- Carries one side of a mower's cutting deck, with its engine, on two lifting cranks.
- Datum: the front pivot's axis, x rearward.
- The rear pivot is 282 mm behind it at the same height. Both pivots are M12 bolts.
- The deck is a 3 mm steel sheet whose top lies 24 mm below the pivots. Along the hanger's line it reaches forward more than 300 mm, but its curved edge ends 170 mm behind the front pivot.
- The cranks work on the outer side, against shims. The distance between the left and right hangers must come out right without measuring.
- Worst loads on one pivot: 1,260 N vertical if one corner of the deck jams as it starts to lift, and 180 N sideways on a 45° bank.
- Wet grass and engine vibration. 800 a year.

The rear pivot lies beyond the deck's edge, so the hanger must reach out over nothing. A plate on edge is stiff in that direction, and a laser cuts it with both holes in one go.

- The foot runs from 95 mm ahead of the front pivot to 167 mm behind it, just short of the deck's edge. That leaves 115 mm of overhang.
- The plate is 6 mm S235 and 42 mm deep where the overhang starts. Vertically, 1,260 N × 115 mm gives 82 MPa. Sideways, 180 N × 115 mm gives 82 MPa. Together they reach about 70% of the yield of 235.
- An 18 mm radius round each 12.5 mm hole leaves nearly 12 mm of steel.
- Two tabs, 30 mm long and 3 mm deep, drop into slots in the deck sheet and end flush below. They set the hanger's place and the width between the pair before welding.

The part in build123d (millimetres):

```python
"""Deck hanger. x points to the rear and y up; the origin is on the deck's top face, 14 behind the front pivot's axis and 24 below it."""

from math import asin, atan2, cos, dist, pi, sin
from build123d import *

CUT = Mode.SUBTRACT
PLATE = 6
RAIL_Z = 352
FRONT_PIVOT_X, REAR_PIVOT_X = -375, -93
ARM_X, ARM_DROP = 251, 40  # from each crank's pivot on the frame (the two x above) rearward and down to its pivot in the hanger, with the deck raised
BOLT_HOLE = 12.5
ENGINE_X = -110
DECK_Z = 288
DECK_T = 3
HANGER_TABS = (-70, 70)
TAB_L = 30


def tangents(circles):
    """The direction of the straight from each circle (x, y, r) to the next."""
    return [atan2(b[1] - a[1], b[0] - a[0]) + asin((a[2] - b[2]) / dist(a[:2], b[:2])) for a, b in zip(circles, [*circles[1:], circles[0]])]


def on_circle(circle, heading):
    return (circle[0] + circle[2] * sin(heading), circle[1] - circle[2] * cos(heading))


def sweep_angle(circle, before, after):
    return (after - before) % (2 * pi) if circle[2] > 0 else -((before - after) % (2 * pi))


def wrap(*circles):
    """The face inside a band drawn anticlockwise round circles (x, y, r); r < 0 is a hollow, r = 0 a corner."""
    heads, edges = tangents(circles), []
    for k, circle in enumerate(circles):
        before, after = heads[k - 1], heads[k]
        if circle[2]:
            middle = before + sweep_angle(circle, before, after) / 2
            edges.append(Edge.make_three_point_arc(*(on_circle(circle, h) for h in (before, middle, after))))
        edges.append(Edge.make_line(on_circle(circle, after), on_circle(circles[(k + 1) % len(circles)], after)))
    return Face(Wire(edges))


def flat_plate(shape, t, holes=()):
    """A plate on z = 0 with holes (x, y, d)."""
    with BuildPart() as p:
        with BuildSketch():
            add(shape)
            for x, y, d in holes:
                with Locations((x, y)):
                    Circle(d / 2, mode=CUT)
        extrude(amount=t)
    return p.part


HANGER_X = (FRONT_PIVOT_X + ARM_X - ENGINE_X, REAR_PIVOT_X + ARM_X - ENGINE_X)

(front, rear), pin = HANGER_X, RAIL_Z - ARM_DROP - DECK_Z
tabs = [(x + s * TAB_L / 2, z, 0) for x in HANGER_TABS for s, z in ((-1, 0), (-1, -DECK_T), (1, -DECK_T), (1, 0))]
shape = wrap((front - 95, 0, 0), *tabs, (rear - 115, 0, 0), (rear, pin, 18), (front, pin, 18))

result = flat_plate(shape, PLATE, [(x, pin, BOLT_HOLE) for x in HANGER_X])
```
